- Job: close the front of a narrow housing in which a lever swings, and come off quickly so that a fitter can set a switch inside.
- The housing has two steel side cheeks, 4 mm thick and 86 mm apart inside. From the cover's top edge down, their front edges run straight for 325 mm, then turn 47° in toward the machine for 77 mm at the foot.
- Two cross bars level with those edges have an M4 thread on the centre line, 35 and 275 mm below the cover's top edge.
- No opening over 4 mm may be left along the cheeks.
- Knocks from shoes and knees; damp air and lint.
- 150 a year.

The cover only has to keep fingers out and survive a kick, so it is one piece of 2 mm DC01 with a single 47° bend. Laser and brake need no tool of their own for it. Bare DC01 would rust in the damp air, so it is painted.

I lay it over the cheeks' front edges instead of between them. At 94 mm wide it reaches their outer faces, so it hides both edges, leaves no side gap to control, and needs no side flanges. The cheeks also back it along its full length, which is what lets flat 2 mm sheet take a knock.

Two M4 screws through 4.5 mm holes hold it, both on the long face where a fitter can see them. The turned-in foot has no screw: the bend stiffens it and it rests on the cheeks. The whole cover lifts away forward.

The part in build123d (millimetres):

```python
"""Housing cover, drawn as it stands in the machine: x from the centre line, y toward the machine, z up from the floor. Its top edge lies near y = -102, z = 419, and its long face leans 6 degrees, top toward the machine."""

import math
from functools import cache
from build123d import *

def both(size, middle=0):
    return (middle - size, middle + size)


CLEAR = {3: 3.4, 4: 4.5, 5: 5.5, 6: 6.6, 8: 9, 10: 11}  # ISO 273
LEAN = 6
COLUMN_PIVOT = (-60, 415)
CHEEK_X = 43
CHEEK_T = 4
HOUSING_O = -44
HOUSING_SCREWS = (-35, -275)
CUT = Mode.SUBTRACT
UP = (0, 0, 1)
RIGHT = (1, 0, 0)
FRONT = (0, -1, 0)
REAR = (0, 1, 0)
AXES = {"x": RIGHT, "y": REAR, "z": UP}


def spot(axis, point, level):
    """A point of a sketch that is seen along `axis`, in space."""
    a, b = point[:2]
    return {"x": (level, a, b), "y": (a, level, b), "z": (a, b, level)}[axis]


def rounded_path(points, radii, closed=False):
    """Lines through the points, with an arc of its radius at each corner."""
    points, corners = [Vector(p) for p in points], []
    for k, (corner, radius) in enumerate(zip(points, radii)):
        if not radius:
            corners.append((corner, None, corner))
            continue
        back, on = (points[k - 1] - corner).normalized(), (points[(k + 1) % len(points)] - corner).normalized()
        half = math.radians(back.get_angle(on)) / 2
        middle = corner + (back + on).normalized() * (radius / math.sin(half) - radius)
        corners.append((corner + back * (radius / math.tan(half)), middle, corner + on * (radius / math.tan(half))))
    edges = []
    for k, (start, middle, end) in enumerate(corners):
        if middle is not None:
            edges.append(Edge.make_three_point_arc(start, middle, end))
        following = corners[(k + 1) % len(corners)][0]
        if (closed or k < len(corners) - 1) and (following - end).length > 1e-5:
            edges.append(Edge.make_line(end, following))
    return Wire(edges)


def sketch(outline, axis="y", level=0):
    """A face from its corners: (a, b) or (a, b, radius)."""
    return Face(rounded_path([spot(axis, p, level) for p in outline], [p[2] if len(p) > 2 else 0 for p in outline], closed=True))


def prism(outline, axis, span, mode=Mode.ADD):
    extrude(sketch(outline, axis, min(span)), abs(span[1] - span[0]), dir=AXES[axis], mode=mode)


def beside(path, distance):
    """The path moved to its left."""
    points = [Vector(p[:2]) for p in path]
    normals = [Vector(-(b - a).Y, (b - a).X).normalized() for a, b in zip(points, points[1:])]
    moves = [normals[0], *((m + n) / (1 + m.dot(n)) for m, n in zip(normals, normals[1:])), normals[-1]]
    return [tuple(p + move * distance)[:2] for p, move in zip(points, moves)]


def folded(path, thickness, axis, span, radius=None):
    """Bent sheet: one face follows the path and the metal lies to its left. A corner's third number is its inside radius."""
    other = beside(path, thickness)
    near, far = [path[0][:2]], [other[0]]
    for before, corner, after, moved in zip(path, path[1:], path[2:], other[1:]):
        inside = corner[2] if len(corner) > 2 else radius or thickness
        turns_left = (corner[0] - before[0]) * (after[1] - corner[1]) > (corner[1] - before[1]) * (after[0] - corner[0])
        near.append((*corner[:2], inside + thickness * turns_left))
        far.append((*moved, inside + thickness * (not turns_left)))
    prism([*near, path[-1][:2], other[-1], *far[::-1]], axis, span)


def facing(point, way):
    """A place at the point, whose z points that way."""
    way = Vector(way)
    return Plane(point, x_dir=REAR if abs(way.X) > 0.99 else Vector(RIGHT) - way.normalized() * way.normalized().X, z_dir=way).location


def point(place, *local):
    return (place * Pos(*local)).position


def face_holes(place, d, points, depth=4):
    with Locations(*(place * Pos(*p[:2]) for p in points)):
        Cylinder(d / 2, 2 * depth, mode=CUT)


COLUMN_FRAME = Pos(0, *COLUMN_PIVOT) * Rot(-LEAN, 0, 0)


def in_column(o, a):
    """A point of the leaning side view, as y and z: a runs up along the long face, from 0 at the cover's top edge, and o runs square to it, toward the machine."""
    return tuple(point(COLUMN_FRAME, 0, o, a))[1:]


HOUSING_FRONT = HOUSING_O + 2
HOUSING_CHIN = (-85, 38)


@cache
def make_housing_cover():
    with BuildPart() as cover:
        folded([HOUSING_CHIN, in_column(HOUSING_FRONT, -325), in_column(HOUSING_FRONT, 0)], 2, "x", both(CHEEK_X + CHEEK_T))
        for a in HOUSING_SCREWS:
            face_holes(COLUMN_FRAME * facing((0, HOUSING_O, a), FRONT), CLEAR[4], [(0, 0)])
    return cover.part


result = make_housing_cover()
```
